The metal centre of a shuttle's lane wheel carries a bonded polyurethane tyre of 125 mm diameter, 50 mm wide, under loads up to 4.7 kN. The wheel lies from 5 to 55 mm outside the frame's side plate. Inside it stands the fixed bearing housing: a 94 mm flange with screw heads up to 13 mm from the plate, then a 70 mm barrel to 24 mm. The axle offers a shoulder at 26 mm and a 25 mm seat to 46 mm, with an 8 mm key. A 36 x 6 mm washer clamps the hub. A 76 mm cap, 3 mm thick, covers it with four M3 screws on a 64 mm circle and may stand 1 mm proud. Yearly need: 1,600.

The wheel has to wrap round its own bearing housing, so the core is a deep cup with its hub near the outer face. I turn it from C45 and broach the keyway.

The rim is 110 mm across, which leaves 7.5 mm of tyre. Its last 3.5 mm step down to 100 mm, so the tyre also grips round the outer edge. Inside, a 96 mm bore clears the flange by 1 mm all round and leaves a 7 mm rim; a 76 mm bore clears the barrel by 3 mm.

The hub runs from 26 to 46.5 mm, half a millimetre past the axle's end, so the washer pulls it against the shoulder. A 40 mm recess 6.5 mm deep takes the washer. The cap sits in a 76.4 mm recess 2 mm deep, with M3 threads 7 mm deep.

CAD program (FreeCAD, mm):

```python
"""Wheel core."""

import math
import FreeCAD as App
import Part
from FreeCAD import Vector


def polar(radius, angle):
    return radius * math.cos(math.radians(angle)), radius * math.sin(math.radians(angle))


WHEEL_W = 50
CORE_D = 100
CAP_D = 76
CAP_PCD = 64
RIM_D, TYRE_LIP = 110, 3.5  # the tyre wraps round the rim's outer edge
WHEEL_OUT, FLANGE_ROOM, HUB_IN, HUB_OUT, CAP_SEAT = 55, 15, 26, 46.5, 53
SHAFT_D = 25
HOUSING_D = 70
FLANGE_D = 94
KEY_W = 8
KEY_HUB = 3.3
WASHER_D = 36
CAP_TAP = 7
THREAD = {3: 0.5, 4: 0.7, 5: 0.8, 6: 1, 8: 1.25, 10: 1.5, 12: 1.75, 14: 2}


def tap_drill(size):
    return round(size - THREAD[size] + 0.01, 1)


def drill_depth(size, depth):
    return math.ceil(depth + 3 * THREAD[size])


def tapped(size, depth, position):
    """A blind tapped hole down from position, with the tap drill's run-on and point."""
    core, deep = tap_drill(size) / 2, drill_depth(size, depth)
    half = [(0, 0), (size / 2, 0), (size / 2, -depth), (core, -depth), (core, -deep), (0, -deep - core / math.tan(math.radians(59)))]
    return revolved(half).translated(position)


def keyway(bore, reach=400):
    """A DIN 6885 keyway right through a hub on the z axis, on its +x side."""
    return Part.makeBox(bore / 2 + KEY_HUB, KEY_W, reach, Vector(0, -KEY_W / 2, -reach / 2))


def stepped(start, *steps, edge=0.5, bore=False):
    """Points (radius, z) of a turned outline from z = start through steps (diameter, up to z), with every outside corner chamfered."""
    way, points = -1 if bore else 1, []
    for k, (diameter, end) in enumerate(steps):
        radius = diameter / 2
        before, after = (j not in range(len(steps)) or way * (diameter - steps[j][0]) > 3 * edge for j in (k - 1, k + 1))
        points += [(radius - way * edge, start), (radius, start + edge)] if before else [(radius, start)]
        points += [(radius, end - edge), (radius - way * edge, end)] if after else [(radius, end)]
        start = end
    return points


def revolved(outline):
    """Turns a closed outline of points (radius, z) about z."""
    points = [Vector(r, 0, z) for r, z in outline]
    face = Part.Face(Part.makePolygon(points + points[:1]))
    return face.revolve(Vector(0, 0, 0), Vector(0, 0, 1), 360)


CAP_SCREWS = [polar(CAP_PCD / 2, 45 + 90 * k) for k in range(4)]


def core_outlines(width, back):
    """Outside and bore, by the wheel's width and by how far its plate stands back."""
    return (stepped(WHEEL_OUT - width, (RIM_D, WHEEL_OUT - TYRE_LIP), (CORE_D, WHEEL_OUT), edge=0.3),
            stepped(WHEEL_OUT - width, (FLANGE_D + 2, FLANGE_ROOM - back), (HOUSING_D + 6, HUB_IN), (SHAFT_D, HUB_OUT), (WASHER_D + 4, CAP_SEAT), (CAP_D + 0.4, WHEEL_OUT), bore=True))


width = WHEEL_W
back = 0

outside, inside = core_outlines(width, back)
core = revolved(outside + inside[::-1])
core = core.cut(keyway(SHAFT_D))
for x, y in CAP_SCREWS:
    core = core.cut(tapped(3, CAP_TAP, Vector(x, y, CAP_SEAT)))

result = core
Part.show(result)
```
